When a robotic mower drives into its dock, this piece in the nose guides the dock's tongue between two charging contacts. Measured from the rear axle's middle on the lawn (x back, y right, z up), it hangs under a flange at z=135 on two 4.2 mm screws at (-440,±75), ahead of a tub wall at about x=-425 from which the charging leads emerge at y=±50, z=112; the tongue comes from the front, within 47 mm of the centre line and above z=111. Close under the piece and beside its ends lies a notch in the bumper, which a knock moves up to 10 mm back and 3 mm to either side; at rest its floor is at z=104.5, and its sides rise outward from y=±87 there, 11 mm for every 10 mm up. The contacts are 13 mm wide strips with a foot at (-439.4,±28,130), turned 30° to face the tongue, a 2.9 mm screw 4.2 mm behind the bend and a springy blade hanging 17 mm down; it all stands in sun, rain and wet grass, and 30,000 are needed a year.

The tongue may arrive well off centre, so the piece is a funnel. Two walls at 30° lead from the mouth to a back wall 35 mm wide, and the same walls carry the contacts. Each contact's foot lies on top of its wall and is screwed into a boss behind it. The blade hangs in front, where it can spring.

I mould it in ASA, which lasts in sunlight and insulates the two contacts from each other. The outer walls are 2.2 mm and the funnel's walls 1.8 mm at their free edge. The foot, at z=107, is 2.5 mm above the floor of the bumper's notch. The ends slope as the notch's sides do, 3.75 mm from them across the mower, so a shift of 3 mm leaves 0.75 mm.

The hollow opens upward, so one core forms it, and the flange above then covers it. The back is open on both sides of the middle wall: the leads reach the contacts there without holes that would need slides. Two posts, 12 mm across at the flange, take the mounting screws, whose heads sit deep inside them, reached from below.

The part in CadQuery (millimetres):

```python
"""Nose insert."""

from math import cos, radians, tan
import cadquery as cq


def both(half):
    """A whole outline from the half that lies on one side of the first axis."""
    return half + [(c[0], -c[1], *c[2:]) for c in reversed(half)]


def paired(spots):
    return [(x, s * y) for x, y in spots for s in (-1, 1)]


def box(x0, x1, y0, y1):
    return [(x0, y0), (x1, y0), (x1, y1), (x0, y1)]


WALL = 2.5
DRAFT = 1
RIB_DRAFT = 0.6
PILOT = {2.9: 2.4}  # for thread-forming screws
CLEAR = {4.2: 4.6}
BOSS = {2.9: 6}
SEAM_FRONT = 138
NOSE_SCREWS = paired([(-440, 75)])
FLANGE = 3
NOSE_X = (-453, -429)
NOSE_PLAN = both([(NOSE_X[0], 102, 30), (-438, 124, 0), (-410, 124, 0)])
NOSE_FRONT = [(-86, 107), (86, 107), (130, 147), (-130, 147)]
NOSE_FOOT, MOUTH_Y, FUNNEL_ANGLE, FUNNEL_TOP = 107, 49, 30, 130
CONTACT_HOLE = 4.2


def outline(corners, inset=0.0, plane="XY", z=0):
    """The closed wire through the corners, moved inward by inset."""
    spots, n = [cq.Vector(c[0], c[1]) for c in corners], len(corners)
    hand = 1 if sum(spots[i - 1].cross(spots[i]).z for i in range(n)) > 0 else -1
    turns = []
    for i, corner in enumerate(corners):
        a = (spots[i] - spots[i - 1]).normalized()
        b = (spots[(i + 1) % n] - spots[i]).normalized()
        bend = a.cross(b).z
        at = spots[i] + (b - a) * (inset * hand / bend)
        if len(corner) < 3 or not corner[2]:
            turns.append((at, None, at))
            continue
        r = max(corner[2] - inset * (1 if bend * hand > 0 else -1), 0.4)
        half = a.getAngle(b) / 2
        middle = at + (b - a).normalized() * (r * (1 / cos(half) - 1))
        turns.append((at - a * (r * tan(half)), middle, at + b * (r * tan(half))))
    path = cq.Workplane(plane, origin=(0, 0, z)).moveTo(turns[0][0].x, turns[0][0].y)
    for i, (start, middle, end) in enumerate(turns):
        if i > 0:
            path = path.lineTo(start.x, start.y)
        if middle is not None:
            path = path.threePointArc((middle.x, middle.y), (end.x, end.y))
    return path.close()


def spun(corners, at=(0, 0)):
    profile = cq.Workplane("XZ").polyline(corners).close()
    return profile.revolve(360, (0, 0, 0), (0, 1, 0)).translate((at[0], at[1], 0))


def front(corners, inset=0.0):
    """An outline (y, z), drawn along the mower."""
    return outline(corners, inset, "YZ").extrude(-550)


def drafted(corners, z0, z1, lean=DRAFT, inset=0.0, datum=None):
    """An outline drawn from z0 to z1 that narrows on its way by lean; it has its size at datum, or else at z0."""
    way = 1 if z1 > z0 else -1
    datum = z0 if datum is None else datum
    wires = [outline(corners, inset + way * (z - datum) * tan(radians(lean)), z=z).val() for z in (z0, z1)]
    return cq.Workplane(obj=cq.Solid.makeLoft(wires, True))


def peg(d, z0, z1, at=(0, 0), lean=RIB_DRAFT):
    """A round of diameter d at z0 that narrows toward z1."""
    end = d / 2 - abs(z1 - z0) * tan(radians(lean))
    return spun([(0, z0), (d / 2, z0), (end, z1), (0, z1)], at)


def boss(screw, tip, root, at):
    """A tube whose wall thickens from its tip to its root."""
    outer, inner = BOSS[screw], PILOT[screw]
    grow = abs(root - tip) * tan(radians(RIB_DRAFT))
    return spun([(inner / 2, tip), (outer / 2, tip), (outer / 2 + grow, root), (inner / 2 - grow, root)], at)


def rib(x0, x1, y0, y1, tip, root):
    """A straight rib that has its given size at its tip."""
    return drafted(box(x0, x1, y0, y1), tip, root, -RIB_DRAFT)


def well(screw, top, mouth, floor, at):
    """The hollow of a post that a screw goes down: room for its head from the mouth, and a hole through the floor."""
    seat = top - floor
    r = screw * 0.95 + 0.3
    return spun([(0, top), (CLEAR[screw] / 2, top), (CLEAR[screw] / 2, seat), (r, seat),
                 (r + abs(mouth - seat) * tan(radians(RIB_DRAFT)), mouth), (0, mouth)], at)


def funnel(part):
    """Places a part on top of the funnel's wall, x through the wall and y along it."""
    x, y = NOSE_X[0] + 1.5 + (MOUTH_Y - 28) * tan(radians(FUNNEL_ANGLE)), 28
    return part.rotate((0, 0, 0), (0, 0, 1), FUNNEL_ANGLE).translate((x, y, FUNNEL_TOP))


def nose_mouth():
    return drafted(box(NOSE_X[0] - 5, NOSE_X[0] + 2.9, -MOUTH_Y + 2, MOUTH_Y - 2), NOSE_FOOT + 3.7, SEAM_FRONT, -2)


def make_nose_insert():
    top, back = SEAM_FRONT - FLANGE, NOSE_X[1]

    room = drafted(NOSE_PLAN, top + 1, NOSE_FOOT - 1, inset=2.2, datum=top).intersect(front(NOSE_FRONT, 2.2))
    for part in (
        funnel(rib(0, 1.8, -13, 27, 0, NOSE_FOOT - FUNNEL_TOP)),
        funnel(boss(2.9, 0, NOSE_FOOT - FUNNEL_TOP, (CONTACT_HOLE, 0))),
    ):
        room = room.cut(part).cut(part.mirror("XZ"))
    room = room.cut(rib(back - 3.3, back - 1.5, -17.5, 17.5, top - 0.5, NOSE_FOOT))
    room = room.cut(rib(back - 9, back - 2.4, -0.8, 0.8, top - 1, NOSE_FOOT))
    for at in NOSE_SCREWS:
        room = room.cut(peg(12, top, NOSE_FOOT, at, -RIB_DRAFT))

    behind = (
        cq.Workplane("XZ")
        .polyline([(back, 100), (back - 1.2, 140), (-400, 140), (-400, 100)])
        .close()
        .extrude(300, both=True)
    )
    nose = (
        drafted(NOSE_PLAN, top, NOSE_FOOT - 1)
        .intersect(front(NOSE_FRONT))
        .cut(room)
        .cut(behind)
        .cut(nose_mouth())
    )
    for at in NOSE_SCREWS:
        nose = nose.cut(well(4.2, top, NOSE_FOOT - 1, WALL, at))
    return nose


result = make_nose_insert()
```
